A 194 kg battery on a sheet-metal tray is pushed more than a metre into a tube-shaped hull, along two bare aluminium rails. Four equal feet under the tray should let it slide and keep it on course. The datum is the level of the rail tops, on the centre line. The rails are 30 mm wide and 20 mm high, centred 65 mm to each side, with cross plates at their lower edge. The tray's flat floor, to which all four feet are glued before the push, is 198 mm wide and may ride up to 8 mm above the rails. At the front foot, two M8 screws go down through tray and foot into the rails, 14 mm from the tray's front edge, which is level with the foot's. A crane snatch puts about 950 N on each foot. We need 100 a year.

Nylon slides on bare aluminium without grease and won't score it. At 100 a year a mould wouldn't pay, so the feet are printed from PA12 powder, with pad and guide in one piece.

The pad is 60 × 190 mm and 6 mm thick, wide enough to cover both rails. Pressure is no concern: 950 N on two areas of 30 × 54 mm is 0.3 MPa. Its lower front and rear edges are bevelled by 3 mm, so that it climbs over small steps.

Below the pad a keel, 99 mm wide, runs in the 100 mm between the rails with 0.5 mm of play on each side. It is 10 mm deep, half the rails' height, and so passes well above the cross plates. Its corners are cut by 8 mm to find the gap.

Two 11 mm holes pass the M8 screws. Only the front foot needs them, but with holes in all four there is one part to stock.

CAD program (OpenSCAD, mm):

```openscad
// Tray skid.

$fn = 96;

RAIL_Y = 65;
RAIL_W = 30;
SKID = [60, 190, 6];
SKID_KEEL = 10;
STARBOARD = -1;
PORT = 1;
SIDES = [STARBOARD, PORT];
TRAY_SCREW_INSET = 14;
TRAY_SCREW_HOLE = 11;

length = SKID[0];
width = SKID[1];
t = SKID[2];
keel = RAIL_Y - RAIL_W / 2 - 0.5;
keel_chamfer = 8;

// Plate with its long bottom edges chamfered
module plate() {
    rotate([90, 0, 0])
        linear_extrude(width, center = true)
            polygon([
                [-length / 2 + t / 2, 0],
                [length / 2 - t / 2, 0],
                [length / 2, t / 2],
                [length / 2, t],
                [-length / 2, t],
                [-length / 2, t / 2]
            ]);
}

// Keel with chamfered corners, rising into the plate
module keel_block() {
    translate([0, 0, -SKID_KEEL])
        linear_extrude(SKID_KEEL + t / 2)
            hull() {
                square([length - t, 2 * (keel - keel_chamfer)], center = true);
                square([length - t - 2 * keel_chamfer, 2 * keel], center = true);
            }
}

difference() {
    union() {
        plate();
        keel_block();
    }
    for (side = SIDES)
        translate([length / 2 - TRAY_SCREW_INSET, side * RAIL_Y, 0])
            cylinder(h = 3 * t, d = TRAY_SCREW_HOLE, center = true);
}
```
